Could you draw the first reduction wheel of our servo? The motor's pinion drives it: 9 teeth, module 0.3, 20 degrees, shifted out by 0.3 modules, 9.15 mm away. Peak motor torque is 0.034 N m, and the wheel turns at up to 5,570 rpm, reversing all the time, in grease.

It is fixed to a steel pinion whose lowest 1 mm is toothed as well (11 teeth, module 0.3, shift 0.7, each cut 0.02 thin, ground down to 3.84 over the tips). Walls stand 8.2 mm from the axis. The next wheel passes 1.35 mm above this one's underside. Bear in mind that the motor's seat is milled from the other side of the case, so the centre distance will scatter a little. Our finest hob is module 0.3.

A wheel that reverses this fast should be light, and its load is small: 0.034 N m at the pinion's 1.35 mm radius is 25 N. Shifted inward and cut thin, a tooth is 0.53 mm thick at its root and 0.675 high, so on a 1 mm face 25 N at its tip makes about 360 MPa at the root (6 x 25 x 0.675 / 0.53²). 7075-T6 yields at about 500, so it bears this peak. It is turned, broached, hobbed and hard anodised against wear.

The centres fix 61 teeth for the pair, so the wheel has 52, shifted inward by 0.3 to match the pinion. It measures 16.02 across and clears the walls by 0.19. At 1 mm thick it stays 0.35 below the next wheel.

Each tooth is cut 0.07 thin. That leaves room for the coat's growth and for the scatter of the motor's seat.

The hole is toothed like the pinion's end, 0.04 tight over the tips and 0.005 at each flank, so the torque passes through teeth as well as friction. The hole must be plugged while the wheel is anodised: the coat would grow into it by 0.01 to 0.02 a side and make the fit far too tight.

The part in CadQuery (millimetres):

```python
"""First wheel."""

import math
import cadquery as cq


def polar(r, degrees):
    return r * math.cos(math.radians(degrees)), r * math.sin(math.radians(degrees))


PRESSURE_ANGLE, BACKLASH = 20, 0.02  # the backlash comes off each tooth
ANODISED_BACKLASH = 0.07  # the first wheel's teeth leave room for their hard coat and for the scatter of the motor's seat


class Teeth:
    def __init__(self, count, module, shift, stub=0, backlash=BACKLASH):  # shift, and what is taken off the tips, in modules
        self.count, self.module, self.shift, self.stub, self.backlash = count, module, shift, stub, backlash


FIRST_WHEEL = Teeth(52, 0.3, -0.3, backlash=ANODISED_BACKLASH)
FIRST_PINION = Teeth(11, 0.3, 0.7, 0.2)
FIRST_WHEEL_H = 1
FIRST_SPIGOT_D = 3.8
KEY_DEPTH = 1.2
KEY_GRIP = 0.005


def tip_d(teeth):
    return teeth.module * (teeth.count + 2 + 2 * teeth.shift - 2 * teeth.stub)


def root_d(teeth):
    return teeth.module * (teeth.count - 2.5 + 2 * teeth.shift)


def base_d(teeth):
    return teeth.module * teeth.count * math.cos(math.radians(PRESSURE_ANGLE))


def half_tooth(teeth, r, grown=0):
    """Degrees from the middle of a tooth to its involute flank, at radius r."""
    pressure, rolled = math.radians(PRESSURE_ANGLE), math.acos(min(1, base_d(teeth) / 2 / r))
    thickness = teeth.module * (math.pi / 2 + 2 * teeth.shift * math.tan(pressure)) - teeth.backlash
    return math.degrees(thickness / (teeth.module * teeth.count) + math.tan(pressure) - pressure - math.tan(rolled) + rolled + grown / r)


def toothed(teeth, inner_d=None, outer_d=None, grown=0):
    """Involute teeth between two circles, root and tip if none are given; the first tooth points along +x."""
    low, high = (inner_d or root_d(teeth)) / 2, (outer_d or tip_d(teeth)) / 2
    foot, step = max(low, base_d(teeth) / 2), 360 / teeth.count
    gear = cq.Workplane("XY").moveTo(*polar(low, -half_tooth(teeth, low, grown)))
    for middle in (k * step for k in range(teeth.count)):
        flank = lambda r, side: polar(r, middle + side * half_tooth(teeth, r, grown))
        if foot > low:
            gear = gear.lineTo(*flank(foot, -1))
        gear = (
            gear.threePointArc(flank((foot + high) / 2, -1), flank(high, -1))
            .threePointArc(polar(high, middle), flank(high, 1))
            .threePointArc(flank((foot + high) / 2, 1), flank(foot, 1))
        )
        if foot > low:
            gear = gear.lineTo(*flank(low, 1))
        gear = gear.threePointArc(polar(low, middle + step / 2), polar(low, middle + step - half_tooth(teeth, low, grown)))
    return gear.close()


def key_hole(pinion, spigot_d):
    """The toothed hole of a wheel: tight on the tips and flanks of its pinion's spigot."""
    return toothed(pinion, spigot_d - 2 * KEY_DEPTH * pinion.module, spigot_d, -KEY_GRIP)


wheel = (
    toothed(FIRST_WHEEL)
    .extrude(FIRST_WHEEL_H)
    .cut(key_hole(FIRST_PINION, FIRST_SPIGOT_D).extrude(FIRST_WHEEL_H))
)

result = wheel
```
